- Job: the rear end of a fan tray. It carries the floating power connector, lets air in and keeps fingers out.
- Datum: x from the centreline, y rearward from the tray's front face, z up from its underside; mm
- Connector: housing 15.2 x 8, centred x 0, z 30.9; lugs' rear faces at y 96.3
- Guide pins at x ±13.2, z 30.9: shoulder 4, then a collar 8.4 across whose front face is at y 97.5
- The connector must move 0.6 each way in x or in z, and pushes forward with 30 N on mating
- Fans: bores 38 at x ±26, z 21, inlets at y 78.5; needs 1,700 mm² of open area
- A 12 test finger must not pass
- Chassis: walls' inside faces x ±49.5; floor top z 1, ending at y 99; M2.5 screws through the walls at y 90, z 11 and 31
- Bay roof z 41.65
- 20,000 a year

Mating thrust, air and fingers all meet in one wall, so it is a 1 mm galvanised channel from a progressive die. The foot stands on the floor, the top strip stiffens the upper edge, and end flanges take two screws a side in drawn, tapped collars.

The wall lies between y 96.5 and 97.5, which leaves the connector 0.2 mm of end play between lugs and collars. Holes of 5.6 mm round the 4 mm shoulders give 0.8 mm of float. With the pin hard over, the hole's far edge is 3.6 mm from the pin's axis, still under the collar's 4.2 mm radius, so the thrust always reaches the sheet. The housing's opening, 17 x 9.8, is slightly freer, so the pins set the limit.

Air enters through three rows of slots, up to 9 mm high, with 2.5 mm bars between rows. They open about 1,900 mm² and stop the 12 mm finger.

The part in FreeCAD (millimetres):

```python
"""Rear bridge."""

import math
import FreeCAD as App
import Part
from FreeCAD import Vector

WIDTH = 101
HEIGHT = 41.4
T = 1
BEND_R = 1
INNER = WIDTH / 2 - T  # inside face of a wall
FIT = 0.15  # play a side between pieces that nest
NEST = INNER - FIT  # outside face of a flange that is screwed to a wall
SEAM = 0.2
CORNER_R = 0.8
FLANGE_END = 4  # from a screw's centre to the edge of its flange
FLUSH_D = 2.5
COLLAR_D, COLLAR_H = FLUSH_D + T, 0.9  # their collars, drawn and tapped in the die
MARK_L, MARK_W, MARK_DEPTH = 5, 0.4, 0.2  # label corners
BRIDGE_MARK = (-25, 93.5)
FAN = 40
FAN_Z = T + FAN / 2
SIDE_LOW, SIDE_HIGH, SIDE_SCREWS = 3.5, 39, (11, 31)  # side flanges
BRIDGE_Y, GUARD_Y, BRIDGE_W = 81.5, 97.5, 94.6
BRIDGE_SCREW_Y = 90
GUARD_SLOT_H, GUARD_BAR, GUARD_KEEP, GUARD_TO = 9, 2.5, 17.8, 45  # finger guard
WASHER_T = 0.5
FLOAT = 0.8
SHOULDER_D = 4
FLOAT_HOLE = SHOULDER_D + 2 * FLOAT
GUIDE_X = 13.2
STANDOFF_L = 24
BOARD_Z = STANDOFF_L + WASHER_T + FLOAT
BOARD_T = 1.6
BOARD_TOP = BOARD_Z + BOARD_T
HOUSING_W = 15.2
HOUSING_H = 8
PLUG_Z = BOARD_TOP + HOUSING_H / 2
SIDES = (-1, 1)

X, Y, Z = Vector(1, 0, 0), Vector(0, 1, 0), Vector(0, 0, 1)


def block(width, y0, y1, z0, z1):
    """A block between these depths and levels, centred across the tray."""
    return Part.makeBox(width, y1 - y0, z1 - z0, Vector(-width / 2, y0, z0))


def edges_along(shape, axis):
    """The straight edges of a block that run along this axis."""
    return [e for e in shape.Edges if abs(e.tangentAt(e.FirstParameter).dot(axis)) > 0.99]


def round_back(shape, axis, r):
    """The block with its rear edges along this axis rounded."""
    back = shape.BoundBox.YMax - 0.01
    return shape.makeFillet(r, [e for e in edges_along(shape, axis) if e.CenterOfMass.y > back])


def patch(x0, x1, z0, z1, r):
    """A cutter for an opening in the rear wall between these edges, with corners of radius r."""
    box = Part.makeBox(x1 - x0, T, z1 - z0, Vector(x0, GUARD_Y - T, z0))
    return box.makeFillet(r, edges_along(box, Y))


def side_flanges(y, front):
    """A wall across the tray at depth y, with both ends folded forward."""
    outside = round_back(block(2 * NEST, front, y, SIDE_LOW, SIDE_HIGH), Z, BEND_R + T)
    inside = round_back(block(2 * (NEST - T), front, y - T, SIDE_LOW, SIDE_HIGH), Z, BEND_R)
    return outside.cut(inside)


front = BRIDGE_SCREW_Y - FLANGE_END

# a channel, its foot on the floor: it bears the connector's thrust
channel = round_back(block(BRIDGE_W, BRIDGE_Y, GUARD_Y, T, HEIGHT), X, BEND_R + T)
channel = channel.cut(round_back(block(BRIDGE_W, BRIDGE_Y, GUARD_Y - T, 2 * T, HEIGHT - T), X, BEND_R))
channel = channel.cut(block(BRIDGE_W, BRIDGE_Y, front, T, 2 * T))

bridge = side_flanges(GUARD_Y, front).fuse(channel).removeSplitter()
corners = [
    e
    for e in bridge.Edges
    if e.CenterOfMass.y < front + 0.01 and math.isclose(e.Length, T, abs_tol=1e-6)
]
bridge = bridge.makeFillet(CORNER_R, corners)

# guard slots, and the holes in which the connector floats
openings = [
    Part.makeCylinder(FLOAT_HOLE / 2, T, Vector(s * GUIDE_X, GUARD_Y - T, PLUG_Z), Y) for s in SIDES
]
for row in (-1, 0, 1):
    low = FAN_Z + row * (GUARD_SLOT_H + GUARD_BAR) - GUARD_SLOT_H / 2
    slots = [patch(GUARD_KEEP, GUARD_TO, low, low + GUARD_SLOT_H, 1)]
    if row < 1:
        slots.append(
            patch(GUARD_BAR / 2, GUARD_KEEP - GUARD_BAR, low, low + GUARD_SLOT_H - (row + 1) * GUARD_BAR, 1)
        )
    for slot in slots:
        openings += [slot, slot.mirror(Vector(0, 0, 0), X)]
housing_w = HOUSING_W + 2 * FLOAT + SEAM
housing_h = HOUSING_H + 2 * FLOAT + SEAM
openings.append(
    patch(-housing_w / 2, housing_w / 2, PLUG_Z - housing_h / 2, PLUG_Z + housing_h / 2, 0.5)
)
bridge = bridge.cut(openings)

# collars for the flush screws
collars = [
    Part.makeCylinder(COLLAR_D / 2, COLLAR_H, Vector(s * (NEST - T), BRIDGE_SCREW_Y, z), X * -s)
    for s in SIDES
    for z in SIDE_SCREWS
]
bridge = bridge.fuse(collars)
bridge = bridge.cut(
    [Part.makeCylinder(FLUSH_D / 2, WIDTH, Vector(-WIDTH / 2, BRIDGE_SCREW_Y, z), X) for z in SIDE_SCREWS]
)

# label corner
outline = [(0, 0), (MARK_L, 0), (MARK_L, -MARK_W), (MARK_W, -MARK_W), (MARK_W, -MARK_L), (0, -MARK_L), (0, 0)]
corner = Vector(*BRIDGE_MARK, HEIGHT)
mark = Part.Face(Part.makePolygon([corner + Vector(x, y, 0) for x, y in outline]))
mark = mark.extrude(Vector(0, 0, -MARK_DEPTH))

result = bridge.cut(mark).removeSplitter()
Part.show(result)
```
